Under the head of a cable plug, a flat steel slider and its two return springs lie in open pockets. This part keeps them in. Datum: cage stop, plug's underside, mid-width; x toward the nose, z up, in mm.
- Seat: a pocket in the zinc head, x −9.2 to −0.8, 12.4 wide, corners R0.4; the part bears upward on its rim at z −0.85.
- The slider's lower face runs at z −0.8, travels 3 rearward, and may press on the part.
- Nothing may hang below z −1.4, including whatever holds the part.
- Behind, a handle's root 5.6 wide reaches forward to x −6.5 and moves with the slider.
- In front, the cage's latch tongue needs 6.2 free in the middle, back to x −2.6.
- It is never removed. Quantity: 200,000 a year.

Between the slider and the lowest allowed level there is only 0.6 mm, for both the cover and its fastening. A flat blank of 0.3 mm stainless 304 leaves 0.05 mm of running clearance above it and 0.25 mm below, where lugs of the zinc head can be staked over its side edges. Screw heads would not fit.

The outline is an H, 12.2 x 8.2 mm. Its openings are 6.2 mm wide. The rear one clears the handle's root. The front one runs back to x −3.0, so that its inner corners, rounded to 0.4 mm, leave the latch tongue the full width back to x −2.6. With the bridge's front edge at x −2.6 itself, the full width would end at x −2.2, 0.4 mm short of the need. The bridge between the openings is 2.8 mm long and stays 0.7 mm ahead of the root. The two legs lie under the slider's rails, which in turn keep the springs in their pockets.

With no bends it is blanked in one stroke and then tumbled. Corners are rounded to 0.4 mm to match the pocket.

CAD program (CadQuery, mm):

```python
"""Slider cover."""

import cadquery as cq

TONGUE_ROOM = 6.2
EDGE_R = 0.4
PLAY = 0.1
SLIDER_Z = -0.8
COVER_X, COVER_W, COVER_T, COVER_TOP, COVER_BRIDGE = (-9.1, -0.9), 12.2, 0.3, SLIDER_Z - PLAY / 2, (-5.8, -3)  # the front opening is full width back to -3 + EDGE_R


def mirrored(points):
    return points + [(x, -y) for x, y in reversed(points) if y]


def cover_outline():
    """An H, open for the pull tab's root behind and for the cage's tongue in front."""
    (x0, x1), (a, b), inner, outer = COVER_X, COVER_BRIDGE, TONGUE_ROOM / 2, COVER_W / 2
    return mirrored([(b, inner), (x1, inner), (x1, outer), (x0, outer), (x0, inner), (a, inner)])


result = (
    cq.Workplane("XY")
    .workplane(offset=COVER_TOP)
    .polyline(cover_outline())
    .close()
    .extrude(-COVER_T)
    .edges("|Z")
    .fillet(EDGE_R)
)
```
